- Closes the round side housings of a drone's camera gimbal against dust and must come off again to reach the screws inside.
- Datum: the housing's outer face, on its axis.
- Housing: sintered PA12, 24 mm across, its edge rounded by 0.6 mm, with a recess 20.4 mm across and 2.4 mm deep.
- Screw heads stand up to 1.65 mm high on the recess's floor.
- In the pitch motor's housing, a slit 1.8 mm wide, by which the cables are laid in, runs through the face from the recess out past the rim and along the yoke's arm.
- The same cap serves both sides: 120 a year.
- It carries no load but brushing against rock or a hand.
- Outward, keep within 3 mm of the housing's face.

Here the screw heads set the one critical size. They leave 2.4 - 1.65 = 0.75 mm under the housing's face. But a sintered recess can come out 0.3 mm shallower and narrower, which leaves 0.45 mm over the heads and 20.1 mm across. So the spigot that centres the cap is 0.4 mm long and 19.9 mm across: even then it clears the tallest head by 0.05 mm and has 0.1 mm of play a side. In a recess true to size the play is 0.25 mm a side. A spigot 0.7 mm long and 20.2 mm across would centre the cap more closely, but in a tight recess it may not enter, or may stand on the tallest head and hold the flange up to 0.25 mm off the face.

The cap is a plain round piece, turned from 6061 bar and parted off in one chucking; the parting blade also cuts the spigot. Anodising keeps it from corroding.

The flange is 22 mm across and 1.5 mm thick. It covers the recess's edge by 0.8 mm all round, or by 0.55 mm on one side if the play lets the cap sit off centre, and stays inside the housing's rounded rim, where a blade can get under it to prise it off. Adhesive film under the flange holds it, which is enough for a part without load. The outer edge has a 0.8 mm chamfer, so it does not catch. The face has a dish 16 mm across and 0.7 mm deep.

The cap does not shut the pitch motor's housing by itself: beyond the flange the cable slit stays open, 1.8 mm wide, and lets dust into the recess. Once the cables are in, a strip of adhesive tape 5 mm wide must cover the slit from the flange's edge to its end.

CAD program (build123d, mm):

```python
"""Side cap."""

import math
from functools import cache
from build123d import *

SIDE_RECESS_D = 20.4
SIDE_CAP_D, SIDE_CAP_H, SIDE_CAP_SPIGOT, SIDE_DISH_D, SIDE_DISH = 22, 1.5, 0.4, 16, 0.7  # the spigot clears the screw heads in a recess 0.3 too shallow
ORIGIN = ((0, 0),)
ADD = Mode.ADD
CUT = Mode.SUBTRACT


def across(axis, station):
    """The sketch plane at a station of "x" (y, z), "y" (x, z), "z" (x, y) or a plane's normal."""
    if isinstance(axis, Plane):
        return axis.offset(station)
    return {"x": Plane.YZ.offset(station), "y": Plane.XZ.offset(-station), "z": Plane.XY.offset(station)}[axis]


def pull(sketch, axis, start, end, mode=ADD):
    way = across(axis, 1).origin - across(axis, 0).origin
    extrude(sketch, abs(end - start), dir=way * math.copysign(1, end - start), mode=mode)


def outline(points, plane=Plane.XY, r=0, inset=0):
    """A closed outline; r rounds its corners, all alike or one by one."""
    with BuildSketch(plane) as sketch:
        with BuildLine():
            FilletPolyline(*points, radius=r, close=True) if r else Polyline(*points, close=True)
        make_face()
        if inset:
            offset(amount=-inset)
    return sketch.sketch


def boss(d, start, end, at=ORIGIN, axis="z", mode=ADD):
    with BuildSketch(across(axis, start)) as sketch, Locations(*at):
        Circle(d / 2)
    pull(sketch.sketch, axis, start, end, mode)


def hole(d, start, end, at=ORIGIN, axis="z"):
    boss(d, start, end, at, axis, CUT)


def spun(profile, about=Plane.XY, r=0, mode=ADD):
    """Revolves a profile of (radius, height) about a plane's normal."""
    revolve(outline(profile, Plane(about.origin, about.x_dir, -about.y_dir), r), Axis(about.origin, about.z_dir), mode=mode)


def side_cap_profile():
    """Inner side and outer side, each from the axis outward."""
    rim, spigot = SIDE_CAP_D / 2, SIDE_RECESS_D / 2 - 0.25  # enters a sintered recess 0.3 too narrow
    return [(spigot, -SIDE_CAP_SPIGOT), (spigot, 0), (rim, 0)], [(rim - 0.8, SIDE_CAP_H), (rim, SIDE_CAP_H - 0.8)]


@cache
def make_side_cap():
    inner, outer = side_cap_profile()
    with BuildPart() as cap:
        spun([(0, -SIDE_CAP_SPIGOT), *inner, *reversed(outer), (0, SIDE_CAP_H)])
        hole(SIDE_DISH_D, SIDE_CAP_H - SIDE_DISH, SIDE_CAP_H)
    return cap.part


result = make_side_cap()
```
